- Carries a servo motor in the cheek of a robot's upper arm and lets it slide 3 mm along the arm to tension a belt.
- Datum: the motor's axis and its front face.
- Motor: 60 mm square, 1.26 kg, 90 mm long behind the face. It has a 50 mm pilot, 3 mm high, and four 4.5 mm flange holes on a 70 mm circle, at 45° to the arm.
- The motor hangs through a 63 mm square window in the cheek.
- The cheek has four M4 threads on the side toward the driven joint, 41 and 53 mm from the axis and 19 mm either side of it.
- The milled pocket is 62 mm wide. It reaches 63 mm toward the joint and 31 mm the other way.
- The belt pulls with 30 N, 18.5 mm in front of the face.
- 500 a year, in a dry, covered space.

There is no room for ears beside the motor, because the pocket is only 1 mm wider than it on each side. So the plate grows a tongue toward the driven joint. It is 60 mm wide, reaches 61 mm that way and 29.5 mm the other.

It is laser cut from 4 mm S235, then drilled and tapped in a jig and zinc plated. A flat profile needs no other forming.

Four slots, 4.5 mm wide with 3 mm between end centres, are there for the tension travel, 1.5 mm each way. With its end away from the joint 30 mm from the axis and 10.5 mm corners, the plate would miss 0.2 mm of it. The window reaches 31.5 mm from the axis and leaves the pocket no end wall there, but the plate's two corners would meet the cheek's outer wall after 1.3 mm, so the motor would slide only 2.8 mm in all. So that end lies 29.5 mm from the axis, and the plate's corners are rounded to 10 mm. At the end of its travel the plate reaches 29.5 + 1.5 = 31 mm and is still inside the pocket, and 0.9 mm of steel is left outside the motor's threads. The window itself leaves the motor just 1.5 mm each way, and its 12 mm corners would stop the motor's 10 mm ones after 1.44 mm. The upper arm's designer is asked to cast it 0.5 mm larger all round, 64 mm square. A 50.3 mm hole clears the motor's pilot. The M4 threads for the motor are in the plate itself, so motor and plate go in as one unit from outside.

The belt's 30 N at 18.5 mm and the motor's 12.4 N at about 45 mm add up to 1.1 N m. The weakest section lies across the two motor screws nearer the joint, where the large hole's edge also cuts in. There 43 mm of steel remains, and the stress is 1100 / (43 × 4² / 6) = 10 MPa.

CAD program (CadQuery, mm):

```python
"""Elbow motor plate."""

import cadquery as cq

CLEARANCE = {3: 3.4, 4: 4.5, 5: 5.5, 6: 6.6, 10: 11}

# IEC-style 60 mm servo flange
side, corner, pilot, circle, screws, flange_screw, plate = 60, 10, 50, 70, 4, 4, 4

TONGUE, TONGUE_SLOTS = 61, [(-along, across) for along in (41, 53) for across in (-19, 19)]
TENSION = 3  # the length by which a slot lets a motor slide

end = 29.5  # 29.5: keeps this end inside the pocket when the motor slides
screw = 4

result = (
    cq.Workplane("XY", origin=(-TONGUE, 0, 0))
    .box(TONGUE + end, side, plate, centered=(False, True, False))
    .edges("|Z")
    .fillet(corner)
    .faces(">Z")
    .workplane(origin=(0, 0, 0))
    .hole(pilot + 0.3)
    .faces(">Z")
    .workplane(origin=(0, 0, 0))
    .pushPoints(TONGUE_SLOTS)
    .slot2D(TENSION + CLEARANCE[screw], CLEARANCE[screw])
    .cutThruAll()
    .faces(">Z")
    .workplane(origin=(0, 0, 0))
    .polarArray(circle / 2, 45, 360, screws)
    .hole(flange_screw)
)
```
